- Carries the drive from a two-step gear to the brush roller's gear in a robot vacuum.
- Datum: its own axis, a fixed steel pin of 2 mm; levels are measured along it.
- Driver: acetal pinion, module 0.6, 12 teeth, profile shift +0.3, axis 14.4 mm away, with its teeth between levels 6.8 and 11.2.
- Driven: acetal gear, module 0.6, 26 teeth, profile shift +0.3, axis 18.6 mm away, with its teeth between levels 7.2 and 11.2. The two axes lie 96 degrees apart.
- Faces of the gear case hold it between levels 7.1 and 11.3; the case's wall is 12 mm from the axis.
- The roller takes 0.055 N·m at 1,000 rpm, and 0.13 N·m in a jam.
- Greased and closed in, beside a warm motor. 100,000 a year.

The centre distances fix the size: 14.4 mm with 12 teeth and 18.6 mm with 26 both call for 36 teeth of module 0.6. Both partners have a shift of +0.3, so this gear takes -0.3 and the standard distances hold.

Both partners are acetal, so I mould this one in nylon. Unlike plastics wear less on each other, and nylon runs quietly.

In a jam, 0.13 N·m at the driven gear's 7.8 mm pitch radius puts 17 N on a tooth. Over the 4 mm face, with a form factor of 0.35, that is about 20 MPa. An idler's teeth bend both ways, but a jam is short; in normal running the load is 7 N.

The gear is 22.4 mm across and fills the levels with 0.1 mm of play at each side. Between hub and rim it is cored to a 2 mm web, so that thick plastic doesn't sink and pull the teeth out of round. The bore of 2.2 mm runs on the pin and is countersunk at both ends, for blind assembly.

CAD program (CadQuery, mm):

```python
"""Idler gear. Its axis is z, and z = 0 lies at level 7.2; the cored side faces level 11.2."""

import math
import cadquery as cq

HIGH_GEAR = 7.2
GEAR_TOP = 11.2
HIGH_FACE = GEAR_TOP - HIGH_GEAR
GEAR_BORE = 2.2
SHIFT = 0.3
BACKLASH = 0.05
STAGES = ((0.5, 48), (0.6, 48), (0.7, 42))  # pairs of module and teeth; this gear takes only the second pair's module, 0.6
IDLER_TEETH = 36
LEAD_IN = 0.4


def polar(r, angle):
    return r * math.cos(math.radians(angle)), r * math.sin(math.radians(angle))


def teeth(module, count, shift, height):
    """Extrudes a 20 degree involute spur gear with a tooth on +x."""
    pitch, angle = module * count / 2, math.radians(20)
    base, low, high = pitch * math.cos(angle), pitch + module * (shift - 1.25), pitch + module * (shift + 1)
    involute = lambda a: math.tan(a) - a
    thick = module * (math.pi / 2 + 2 * shift * math.tan(angle)) - BACKLASH
    half = lambda r: math.degrees(thick / 2 / pitch + involute(angle) - involute(math.acos(min(base / r, 1))))
    radii = (low, pitch, high)
    outline = cq.Workplane("XY")
    for k in range(count):
        middle = 360 * k / count
        rising = [polar(r, middle - half(r)) for r in radii]
        falling = [polar(r, middle + half(r)) for r in radii[::-1]]
        outline = outline.lineTo(*rising[0]) if k else outline.moveTo(*rising[0])
        outline = outline.threePointArc(*rising[1:]).lineTo(*falling[0]).threePointArc(*falling[1:])
    return outline.close().extrude(height)


def gear_web(hub_r, rim_r, face, floor):
    """The space that cores a gear out between its hub and its rim."""
    return (
        cq.Workplane("XZ")
        .polyline([(hub_r, face), (rim_r, face), (rim_r - 0.3, floor), (hub_r + 0.3, floor)])
        .close()
        .revolve(360, (0, 0, 0), (0, 1, 0))
    )


gear = (
    teeth(STAGES[1][0], IDLER_TEETH, -SHIFT, HIGH_FACE)
    .faces(">Z")
    .workplane(origin=(0, 0, HIGH_FACE))
    .hole(GEAR_BORE)
    # the lead-in at both mouths of the bore
    .edges(cq.selectors.BoxSelector((-GEAR_BORE, -GEAR_BORE, -1), (GEAR_BORE, GEAR_BORE, HIGH_FACE + 1)))
    .edges("%CIRCLE")
    .chamfer(LEAD_IN)
    .cut(gear_web(2.8, 8.2, HIGH_FACE, 2))
)

result = gear
```
